- Job: hold a drone's canopy and lower shell to its two centre plates, and keep the plates apart at the rim.
- Datum: top face of the lower plate, on the line of the post's holes.
- The upper plate's underside lies 50 mm above. Both plates have a 3.4 mm hole on that line.
- An M3 screw from below reaches 8 mm past the datum face; one from above reaches 6.5 mm below the upper plate.
- The canopy's wall has a pad whose flat inner face stands 4 mm out from the line. An M3 screw comes in level through it, 26 mm above the datum, and reaches 5.5 mm past that face.
- Clamps beside the posts carry the arms' loads. The posts see only screw tension, rotor wash and handling.
- Outdoors, in spray and detergent.
- 960 a year.

The part is a spacer with three threads, so I start from stock that already has the right face. An 8 mm square bar puts its flat 4 mm from the middle, just where the canopy's pad bears, and leaves only the ends to cut. A round post would give the pad a line to bear on.

It is 6061-T6, sawn to 50 mm, drilled and tapped in a jig, tumbled and anodised against the spray.

Each end has a blind M3 thread 10 mm deep, for screws that reach 8 and 6.5 mm. The side thread goes right through at 26 mm, which is simple to tap and gives its screw 5.5 mm of hold. The end holes stop more than 10 mm short of it, so no screw can meet another.

The part in build123d (millimetres):

```python
"""Shell post."""

from build123d import *

PITCH = {2: 0.4, 3: 0.5, 4: 0.7, 5: 0.8, 6: 1.0, 8: 1.25}
LOWER_Z = 574
TOP_Z = 624
POST = 8
SHELL_SCREW_Z = 600
X, Y, Z = Vector(1, 0, 0), Vector(0, 1, 0), Vector(0, 0, 1)
ADD = Mode.ADD
CUT = Mode.SUBTRACT
ACROSS = {"x": Plane.YZ, "y": Plane.XZ, "z": Plane.XY}


def pad(sketch, along, start, end, mode=ADD, draft=0):
    """Extrudes a sketch between two coordinates, narrowing by the draft. The sketch's own x and y are the two other axes, in alphabetical order."""
    plane = ACROSS[along].offset(-start if along == "y" else start)
    extrude(plane.location * sketch, end - start, dir={"x": X, "y": Y, "z": Z}[along], taper=draft, mode=mode)


def prism(points, along, start, end, r=0, mode=ADD, draft=0):
    with BuildSketch() as outline:
        Polygon(*points, align=None)
        if r:
            fillet(outline.vertices(), r)
    pad(outline.sketch, along, start, end, mode, draft)


def block(x, y, z, r=0, along="z", mode=ADD, draft=0):
    """A box between pairs of coordinates (one number: that wide, centred), with its edges along one axis rounded."""
    spans = {k: sorted(v) if isinstance(v, tuple) else (-v / 2, v / 2) for k, v in zip("xyz", (x, y, z))}
    (u0, u1), (v0, v1) = (span for k, span in spans.items() if k != along)
    prism([(u0, v0), (u1, v0), (u1, v1), (u0, v1)], along, *spans[along], r, mode, draft)


def rod(at, along, d, length, mode=ADD):
    with BuildSketch(Plane(at, z_dir=along)) as section:
        Circle(d / 2)
    extrude(section.sketch, length, mode=mode)


def turned(profile, at=(0, 0, 0), along=Z, mode=ADD):
    """Revolves a profile of (radius, height) about an axis."""
    plane = Plane(at, z_dir=along)
    with BuildSketch(Plane(at, x_dir=plane.x_dir, z_dir=-plane.y_dir)) as section:
        Polygon(*profile, align=None)
    revolve(section.sketch, Axis(at, along), mode=mode)


def hole(at, along, d, depth, lead_in=0):
    if lead_in:
        turned([(0, 0), (d / 2 + lead_in, 0), (d / 2, lead_in), (d / 2, depth), (0, depth)], at, along, CUT)
    else:
        rod(at, along, d, depth, CUT)


def tapped(at, along, m, depth):
    """A blind thread, with its core hole three pitches deeper."""
    core, end = (m - PITCH[m]) / 2, depth + 3 * PITCH[m]
    turned([(0, 0), (m / 2, 0), (m / 2, depth), (core, depth), (core, end), (0, end + 0.6 * core)], at, along, CUT)


POST_L, POST_THREAD = TOP_Z - LOWER_Z, 10

with BuildPart() as post:
    block(POST, POST, (0, POST_L))
    tapped((0, 0, 0), Z, 3, POST_THREAD)
    tapped((0, 0, POST_L), -Z, 3, POST_THREAD)
    hole((POST / 2, 0, SHELL_SCREW_Z - LOWER_Z), -X, 3, POST)

result = post.part
```
